A powered roller grips the tether of an underwater vehicle and feeds it out of its cage. Its motor carries one end of the roller's shaft; this part carries the other.

- Shaft: 25 mm nominal, 24.98 mm actual, stainless, turning at up to 133 rpm either way.
- Seat: a 36 mm bore through a 15 mm stainless plate.
- The shaft runs through the plate and ends 3 mm beyond its outer face.
- The roller's end stands 0.5 mm from the plate's inner face, so nothing may project there.
- Load: up to 1.9 kN across the shaft.
- Always in sea water, to 2,000 m, with no grease.
- 12 a year.

Running in sea water without grease points to a plain bush, turned from phosphor bronze. The 36 mm seat and 25 mm shaft leave a wall of 5.5 mm. I turn the outside 0.04 mm oversize so that it presses in and stays, with a 0.6 mm lead at the inner end. Pressing closes the bore by about as much, so I bore it to 25.04 mm. It ends near 25 mm, and the 24.98 mm shaft runs in it with about 0.02 mm of play.

The roller leaves no room inside, so the lip goes on the outer face: 46 mm across and 3 mm thick. It stops the bush when it is pressed home, and extends the bearing to the shaft's end. Over some 17.5 mm of bore the load gives 1,900 / (25 × 17.5) = 4.3 MPa, which bronze stands at this speed, though without grease it will wear.

The model, in CadQuery:

```python
"""Roller bush."""

import cadquery as cq

PRESS = 0.04
BUSH_CLOSES = 0.04  # the bore is turned so much wider, as pressing closes it
ROLLER_CHEEK_T = 15
ROLLER_SHAFT = 25
ROLLER_SEAT = 36


def turned(*profile):
    """Revolves a closed profile of (radius, z) about the z axis."""
    return cq.Workplane("XZ").polyline(profile).close().revolve(360, (0, 0, 0), (0, 1, 0))


bore = ROLLER_SHAFT + BUSH_CLOSES
d = ROLLER_SEAT
length = ROLLER_CHEEK_T
lip_d = 46
lip = 3
press = PRESS

r = (d + press) / 2
result = turned(
    (bore / 2 + 0.5, lip),
    (lip_d / 2, lip),
    (lip_d / 2, 0),
    (r, 0),
    (r, 0.6 - length),
    (r - 0.6, -length),
    (bore / 2, -length),
    (bore / 2, lip - 0.5),
)
```
